Chip packages slide down a track with four open lanes, and need a roof that stops them from riding up or jumping out. The track is 70 mm wide; its lanes are 10.8 wide and 2.8 deep, with centres at ±7.5 and ±22.5. Measured downstream from the press's middle, its top is level from x 95.2 to 225, curves down through 29° at radius 102.8, then runs straight for another 19. It has M3 threads at x 185, ±31.5 across. Between x 120 and 168 a bridge passes 4.2 above the track, and its legs, which are lowered over track and roof, stand 0.05 clear of the track on each side. Just before the curve, around x 206, a camera must see the leads on both sides of each package; it looks straight down from over x 235, with its lens 163 above the track. Bodies are 7.5 wide, 10.33 over the leads. The only load is packages of less than a gram brushing past, 220 a minute, in a clean room without oil. Plan for 40 a year.

One sheet covers the level part, the curve and the slope, so there is no joint in the roof for a package to catch on. It is 304 stainless steel, 3 mm thick, laser-cut and rolled to an inside radius of 102.8, so it lies on the track all the way round. That thickness leaves 1.2 under the bridge. Sideways the sheet is 69 wide, 1 less than the track. Its screw holes let it shift 0.2, while the bridge's legs leave only 0.05 beside the track, so a sheet of the full 70 could stand 0.15 in their way. At 69 it stays 0.35 clear of them when shifted straight. Both screws sit at x 185, so it can also turn a little on them: at the bridge's upstream end that moves its edge by up to 0.46, and leaves 0.09. Packages rub on its underside, and the bare steel has no coating to wear off. For the camera there are five slots, each 20 long: three 9 wide between the lanes and two 4 wide along the outer ones. They leave a bar 6 wide over every 7.5 wide body, which still holds the package down while its leads lie in view on both sides. The camera looks at the slots aslant, from 29 downstream of their middle, so its field must reach 39 upstream of its axis to take in their whole length. Two clearance holes for M3 screws sit in the margins, outside the lanes.

CAD program (build123d, mm):

```python
"""Bend cover. Roofs the lanes all the way round the curve. The camera sees the leads through its slots.
x runs downstream from the press's middle; z 0 is the top of the press's bed, 46.8 under the track's level top."""

import math
from build123d import *

def pair(across, along, x=0, y=0):
    """Two points opposite each other about (x, y)."""
    return [(x - across / 2, y - along / 2), (x + across / 2, y + along / 2)]


def row(count, pitch, middle=0):
    """Evenly spaced values about a middle."""
    return [middle + (k - (count - 1) / 2) * pitch for k in range(count)]


CLEARANCE = {3: 3.4, 4: 4.5, 5: 5.5, 6: 6.6, 8: 9, 10: 11, 12: 13.5, 16: 17.5}
CENTRE = [(0, 0)]
TABLE_Z = 950
INDEX = 14
ROW_PITCH = 15
LEAD_ROWS = row(5, ROW_PITCH)
LANE_H = 2.8
PRESS_X = row(2, 34 * INDEX, 1052)  # a whole number of pitches apart
BED_T = 50
BED_Z = TABLE_Z + BED_T
SHOE = (190, 200)
INNER_ROWS = LEAD_ROWS[1:-1]
OUTFEED_FLOOR = 44
OUTFEED_W = 70
BEND_COVER_W = OUTFEED_W - 1  # it can shift 0.2 on its screws, and the bridge's legs stand only 0.05 clear of the track
LANE_JOINT = 0.2
BEND_R, BEND_TAIL, BEND_FOOT = 100, 45, 200  # the lanes' curve into the slope, their run beyond the knee, and the end of the foot
BEND_COVER_SCREWS = pair(0, 63, 185)
WEDGE_KNEE = 1920
WEDGE_Z = (102, 692)
SLOPE = 29
SIN = math.sin(math.radians(SLOPE))
COS = math.cos(math.radians(SLOPE))
CHUTE_FLOOR = 124
COVER_T = 3
CHUTE_START = (WEDGE_Z[1] + CHUTE_FLOOR * COS - BED_Z - OUTFEED_FLOOR) / SIN  # the knee, where its slope meets the outfeed's level
ADD, CUT = Mode.ADD, Mode.SUBTRACT
HANGING = (Align.CENTER, Align.CENTER, Align.MAX)
CALLOUTS = []  # each hole as a drawing calls it out: place, diameter, depth, kind, pitch, lead-in


def top(z, points=CENTRE):
    """Places on a face that looks up. Each place's z points out of the face."""
    return [Pos(x, y, z) for x, y in points]


def slab(size, z0, z1, r=0, at=CENTRE, mode=ADD, turn=0):
    """Rectangles with corners of radius r, extruded from z0 to z1."""
    with BuildSketch(Plane.XY.offset(z0)) as sketch:
        with Locations(*at):
            if r:
                RectangleRounded(size[0], size[1], r, rotation=turn)
            else:
                Rectangle(size[0], size[1], rotation=turn)
    extrude(sketch.sketch, amount=z1 - z0, mode=mode)


def prism(axis, outline, start, end, mode=ADD):
    """An outline of corners (u, v) or (u, v, radius), extruded along x (u, v = y, z), y (x, z) or z (x, y)."""
    plane, sign = {"x": (Plane.YZ, 1), "y": (Plane.XZ, -1), "z": (Plane.XY, 1)}[axis]
    with BuildSketch(plane.offset(sign * start)) as sketch:
        Polygon(*[corner[:2] for corner in outline], align=None)
        for u, v, radius in [corner for corner in outline if len(corner) == 3]:
            fillet(sketch.vertices().sort_by_distance((u, v, 0))[0], radius)
    extrude(sketch.sketch, amount=end - start, dir=plane.z_dir * sign, mode=mode)


def bore(places, d, depth, kind="plain", pitch=0, lead=0):
    CALLOUTS.extend((place, d, depth, kind, pitch, lead) for place in places)
    with Locations(*places):
        Cylinder(d / 2, depth, align=HANGING, mode=CUT)
        if lead:
            Cone(d / 2, d / 2 + lead, lead, align=HANGING, mode=CUT)


def clear(places, m, depth):
    bore(places, CLEARANCE[m], depth)


def bend_knee():
    """Where the level of the lanes' floor meets the chute's, seen from the form press; its x runs down the slope."""
    return Pos(WEDGE_KNEE + CHUTE_START * COS + CHUTE_FLOOR * SIN - PRESS_X[1], 0, OUTFEED_FLOOR) * Rot(0, SLOPE, 0)


def on_slope(along, rise):
    """A point (x, z) from the knee."""
    at = (bend_knee() * Pos(along, 0, rise)).position
    return at.X, at.Z


def bend_line(rise, tail=BEND_TAIL):
    """From the die to the chute, at a height over the lanes' floor."""
    level = OUTFEED_FLOOR + rise
    return [(SHOE[0] / 2 + LANE_JOINT, level), (bend_knee().position.X + rise * math.tan(math.radians(SLOPE / 2)), level, BEND_R + rise), on_slope(tail, rise)]


with BuildPart() as cover:
    prism("y", bend_line(LANE_H) + bend_line(LANE_H + COVER_T)[::-1], -BEND_COVER_W / 2, BEND_COVER_W / 2)
    face = OUTFEED_FLOOR + LANE_H + COVER_T
    for width, rows in ((9, INNER_ROWS), (4, row(2, 2 * LEAD_ROWS[-1] - 5))):
        slab((20, width), face - COVER_T, face, 1.5, [(BEND_FOOT + 6, y) for y in rows], CUT)
    clear(top(face, BEND_COVER_SCREWS), 3, COVER_T)

result = cover.part
```
